Under a youth bicycle's saddle, one clamp half supports the two rails from below. Measure from the plane of the rails' centres and the axis of the M8 clamp screw, which passes through from below into the upper half. The rails are 7 mm round, 44 mm apart, and must slide fore and aft when the screw is loose. The clamp half rests on a flat-topped rocker, 9 mm below the rails' centres, 27 mm wide across the bicycle and 30 mm long. The saddle carries 1,080 N. A thigh pushing sideways with 250 N near the nose, 145 mm ahead of the screw, tries to swing the saddle with 36 Nm, and it must not turn. Exposed to spray; 10,000 a year.

Everything here can share one section along the rails, so the plate is sawn from a 6061 extrusion in 32 mm lengths, drilled 8.5 mm for the screw and anodised.

It is 56 mm wide, which reaches past both rails. Its top lies 1 mm below the rails' centres, so the 7 mm grooves hold each rail from below and the upper half can close on it without the halves touching. About 5 mm of metal remains under each groove.

Friction under a single screw is a poor guard against 36 Nm. Two lips, 3 mm wide and 1.5 mm high, therefore straddle the rocker. They stand 27.5 mm apart on its 27 mm width, so the saddle can turn by about 1 degree before they stop it. Over the rocker's 30 mm length each then takes about 1.2 kN.

The part in CadQuery (millimetres):

```python
"""Lower rail plate."""

import cadquery as cq

RAIL_D = 7
RAIL_Y = 22
RAIL_PLATE, LOWER_HIGH = (32, 56), 9
LIP_WIDE, LIP_HIGH, LIP_PLAY = 3, 1.5, 0.5  # under the lower rail plate
ROCKER_WIDE = 27
CLAMP_HOLE = (8.5, 35)  # diameter, depth

# The lower plate, with two grooves for the rails.
# Its lips straddle the rocker, so that the saddle can't swing about the screw.
long = RAIL_PLATE[0]
half, lip, edge = RAIL_PLATE[1] / 2, (ROCKER_WIDE + LIP_PLAY) / 2, LOWER_HIGH + LIP_HIGH
corners = [  # (x, y, radius)
    (half, -1, 0.5),
    (half, -7, 2),
    (lip + LIP_WIDE, -edge, 6),
    (lip, -edge, 0),
    (lip, -LOWER_HIGH, 0),
]
corners += [(-x, y, r) for x, y, r in corners[::-1]]

plate = (
    cq.Workplane("XY")
    .workplane(offset=-long / 2)
    .polyline([(x, y) for x, y, r in corners])
    .close()
    .extrude(long)
)
for x, y, r in corners:
    if r:
        plate = plate.edges(cq.selectors.NearestToPointSelector((x, y, 0))).fillet(r)

grooves = (
    cq.Workplane("XY")
    .workplane(offset=-long / 2)
    .pushPoints([(-RAIL_Y, 0), (RAIL_Y, 0)])
    .circle(RAIL_D / 2)
    .extrude(long)
)
clamp_hole = cq.Workplane("XZ").circle(CLAMP_HOLE[0] / 2).extrude(CLAMP_HOLE[1])

result = plate.cut(grooves).cut(clamp_hole)
```
